A tube mixer's clamping lid slides on two posts, and swings aside about the left one for loading. This is the left post. Heights are in mm from its seat on the base plate.

- The seat is a 25 mm spot face with a 9 mm hole for a screw from below; the plate is 9.5 thick there.
- The post passes a 27 mm deck hole at 84 to 85.5.
- The lid's sleeve has a 22.0 bore and is 62 long.
- An M8 knob stud in the lid clamps the post with 940 N, anywhere from 234 to 323.
- For swinging, the same stud must carry the lid at a fixed height and let it turn. The lid's underside, 27.5 below the stud's axis, must then clear the right post, whose top is at 332.
- The lid weighs 15 N, centred 174 from the post. With the stud backed out, it lifts off.
- Nothing may rise above 432.
- Spills and ethanol reach it. 1,200 a year.

The post is a slide, a clamping face and a hinge in one. It is turned from 303 stainless, which machines well and needs no coating that the sleeve or stud could wear off. At 21.8 mm it leaves 0.2 mm of play in the sleeve.

A groove near the top, from 360 to 373 mm, carries the lid. The 8 mm stud rests on its lower edge with its axis at 364, so the lid's underside is at 336.5, or 4.5 mm above the right post before any sag. The groove runs all round, so the lid can turn. Being 13 mm wide, it is easy to find, and its 1.4 mm depth gives the stud a ledge.

Above it, 12 mm of post keeps the lid from being pulled off while the stud is in. That makes the length 385 mm.

The swung lid bends the post with 15 N x 174 mm = 2.6 N m, under 4 MPa even at the 19 mm groove. An M8 thread in the foot, 22 mm deep, takes the post screw.

CAD program (FreeCAD, mm):

```python
"""Long post."""

from math import radians, tan

import FreeCAD as App
import Part
from FreeCAD import Vector

POST_D = 21.8
LONG_POST = 385
GROOVE_D, GROOVE_W, GROOVE_DOWN = 19, 13, 12
TAP_DRILL = {3: 2.5, 4: 3.3, 5: 4.2, 6: 5, 8: 6.8}
BLIND = {4: (10, 13), 5: (10, 13), 6: (12, 15), 8: (22, 26)}  # depth of thread and of drill


def turned(outline):
    """A round body from its (r, z) outline."""
    points = [Vector(r, 0, z) for r, z in outline]
    face = Part.Face(Part.makePolygon(points + points[:1]))
    return face.revolve(Vector(0, 0, 0), Vector(0, 0, 1), 360)


def tapped(d):
    """A blind tapped hole going down from z = 0, with its drill's point."""
    thread, drill = BLIND[d]
    core = TAP_DRILL[d] / 2
    return turned([(0, 0), (d / 2, 0), (d / 2, -thread), (core, -thread), (core, -drill), (0, -drill - core * tan(radians(20)))])


def post(length, cone=(1, 1)):
    r = POST_D / 2
    rod = turned([(0, 0), (r - 0.5, 0), (r, 0.5), (r, length - cone[1]), (r - cone[0], length), (0, length)])
    return rod.cut(tapped(8).rotated(Vector(0, 0, 0), Vector(1, 0, 0), 180))


def make_ring(bore, outside, height):
    ring = Part.makeCylinder(outside / 2, height)
    return ring.cut(Part.makeCylinder(bore / 2, height + 2, Vector(0, 0, -1)))


groove = make_ring(GROOVE_D, POST_D + 1, GROOVE_W)
groove.translate(Vector(0, 0, LONG_POST - GROOVE_DOWN - GROOVE_W))

result = post(LONG_POST).cut(groove)
Part.show(result)
```
